- Ties the deck of an underwater robot to the plate above it, along one side.
- Datum: the deck's upper outer edge at mid-length; x outboard, y along the robot, z up. The deck is 320 mm long.
- Deck: M3 threads at x = -11, y = ±149 and x = -12, y = ±74.
- The legs' screws are already in the deck at x = -9, y = ±114 and ±128; their heads stand 3.5 mm high on 7 mm washers, and the frame must clear them.
- Upper plate: top face at z = 91, edge at x = -17, M3 threads at x = -23, y = ±144.
- Thruster ducts stand outboard, from x = 6.5.
- Two water jets, 59 mm across, leave at 45° through this side, centred on y = ±68, z = 42.
- All deck screws are driven from above with the frame in place.
- Load: the 8 kg robot is lifted by the upper plate with a shock factor of 3, or 59 N at each of four corners.
- Salt water; 20 a year.

The jets need the middle of this side open, so the frame has a post at each end and a low rail between them. The posts are 26 mm wide and begin 24 mm beyond the jets. The rail is 14 mm high and reaches 1.5 mm into the jets' lower edge, which I accept.

Each post is a 5 mm thick C. It bulges 3 mm outboard, which leaves at least 3.5 mm to the ducts, then leans in over the upper plate. The lifting force acts 23.5 mm from the post's middle: 59 x 23.5 / (26 x 5² / 6) = 13 MPa, well within PA12's strength.

Powder printing makes the posts, feet and rail as one piece. The shoulder covers the end screws, so a 6.5 mm hole through it lets the driver pass. The top screws are countersunk. Both ends are alike, and the same piece turned round fits the other side.

CAD program (build123d, mm):

```python
"""Side frame. Two C posts on one rail; the origin is the middle of the deck's upper edge."""

from build123d import *

CLEAR_M3 = 3.4
CSK_M3 = 6.8
DECK_W, DECK_T, DECK_Z = 230, 6, 84
DECK_L = 320
DECK_TOP = DECK_Z + DECK_T
PLATE_T = 5
PLATE_Z = 176
PLATE_TOP = PLATE_Z + PLATE_T
FRAME_T, POST_W, FOOT_W, MID_FOOT_L = 5, 26, 25, 220
FRAME_BULGE, RAIL_H, KNEE_H, FRAME_EDGE = 3, 14, 72, 1
SHOULDER_IN, TOP_FLANGE_IN = 12, 29
FOOT_BOLTS = [(104, 149), (103, 74)]
TOP_BOLT = (92, 144)
DRIVER_HOLE = 6.5  # through the shoulder, over the foot's screw
FRONT = Plane.XZ


def holes(plane, points, d, depth):
    """Cuts round holes into the part being built, from the plane inward."""
    with BuildSketch(plane) as sketch:
        with Locations(*points):
            Circle(d / 2)
    extrude(sketch.sketch, amount=depth, dir=-plane.z_dir, mode=Mode.SUBTRACT)


top = PLATE_TOP - DECK_TOP + FRAME_T
inner = FRAME_BULGE - FRAME_T
with BuildPart() as frame:
    for y in (DECK_L / 2 - POST_W, -DECK_L / 2):
        with BuildSketch(FRONT.offset(y)) as post:
            Polygon((0, 0), (FRAME_BULGE, RAIL_H), (FRAME_BULGE, KNEE_H), (-SHOULDER_IN, top), (-TOP_FLANGE_IN, top),
                    (-TOP_FLANGE_IN, top - FRAME_T), (-SHOULDER_IN - 3, top - FRAME_T), (inner, KNEE_H - 2), (inner, RAIL_H),
                    (1 - FRAME_T, FRAME_T), (-FOOT_W, FRAME_T), (-FOOT_W, 0), align=None)
            fillet([v for v in post.vertices() if KNEE_H - 3 < v.Y < KNEE_H + 1], 5)
            fillet([v for v in post.vertices() if v.Y > top - 1 or v.X < 1 - FOOT_W and 1 < v.Y < RAIL_H], 1.5)
        extrude(amount=POST_W)
    fillet([e for e in frame.edges() if abs(e.center().Y) > DECK_L / 2 - 0.1 and e.center().Z > 0.1], FRAME_EDGE)
    with BuildSketch(FRONT):
        Polygon((0, 0), (FRAME_BULGE, RAIL_H), (inner, RAIL_H), (1 - FRAME_T, FRAME_T), (1 - FRAME_T, 0), align=None)
    extrude(amount=DECK_L / 2 - POST_W, both=True)
    with BuildSketch(FRONT) as foot:
        Polygon((-FOOT_W, 0), (-1, 0), (-1, FRAME_T), (-FOOT_W, FRAME_T), align=None)
        fillet(foot.vertices().group_by(Axis.X)[0].sort_by(Axis.Y)[-1], 1.5)
    extrude(amount=MID_FOOT_L / 2, both=True)
    holes(Plane.XY.offset(FRAME_T), [(x - DECK_W / 2, s * y) for x, y in FOOT_BOLTS for s in (1, -1)], CLEAR_M3, FRAME_T)
    holes(Plane.XY.offset(top), [(FOOT_BOLTS[0][0] - DECK_W / 2, s * FOOT_BOLTS[0][1]) for s in (1, -1)], DRIVER_HOLE, top - KNEE_H)
    with Locations(*[(TOP_BOLT[0] - DECK_W / 2, s * TOP_BOLT[1], top) for s in (1, -1)]):
        CounterSinkHole(CLEAR_M3 / 2, CSK_M3 / 2, FRAME_T, 90)

result = frame.part
```
